Behind the lower back of a seated patient is a fixed pad: foam on a stiff board, with a wipe-clean cover stretched over both. Design the board.
- It bolts to a flat steel upright 120 mm wide, by four M8 screws from behind. They are 76 mm apart across and 130 mm apart in height.
- The pad should support the back over at least 300 × 240 mm.
- When the patient bends forward against a chest strap, the back presses on the pad with about 900 N.
- The cover is about 1 mm thick. It is turned round the board's edge by 18 mm and stapled to its rear.
- The pad must sit flat on the steel and come off for a new cover.

Staples decide the material. They hold in plywood, and foam glues to it well.

I rout the board to 323 × 258 mm with corners of 29 mm. With the cover on, the pad measures 325 × 260 mm.

The thickness is 15 mm, which holds the 13.5 mm barrel of an M8 tee nut. Strength is no issue: the board overhangs the upright by about 101 mm a side, and 900 N spread over it bends it at only 1.5 MPa.

Four 10 mm holes take the tee nuts from the foam side, so the screws pull them into the wood and the pad can be removed from behind.

Round the rear edge runs a rebate 1 mm deep and 18.5 wide. The turned-in cover lies in it, so the middle of the board still sits flat on the steel.

The model, in FreeCAD:

```python
"""Lumbar pad board."""

import FreeCAD as App
import Part
from FreeCAD import Vector

LUMBAR_SCREWS = [(x, y) for x in (-38, 38) for y in (-65, 65)]

SKIN, PLY_T, WRAP, TEE_BARREL = 1, 15, 18, 10
LENGTH, WIDTH, RADIUS = 325, 260, 30


def pad_layer(inset, z, thickness):
    """A rounded rectangular layer, inset from the outline of the pad."""
    length, width = LENGTH - 2 * inset, WIDTH - 2 * inset
    box = Part.makeBox(length, width, thickness, Vector(-length / 2, -width / 2, z))
    uprights = [e for e in box.Edges if e.BoundBox.ZLength > thickness / 2]
    return box.makeFillet(RADIUS - inset, uprights)


rebated = pad_layer(SKIN + WRAP + 0.5, 0, SKIN)  # the cover is stapled in the rebate round it
board = rebated.fuse(pad_layer(SKIN, SKIN, PLY_T - SKIN)).removeSplitter()

nuts = [Part.makeCylinder(TEE_BARREL / 2, PLY_T, Vector(x, y, 0)) for x, y in LUMBAR_SCREWS]
board = board.cut(nuts)

result = board
Part.show(result)
```
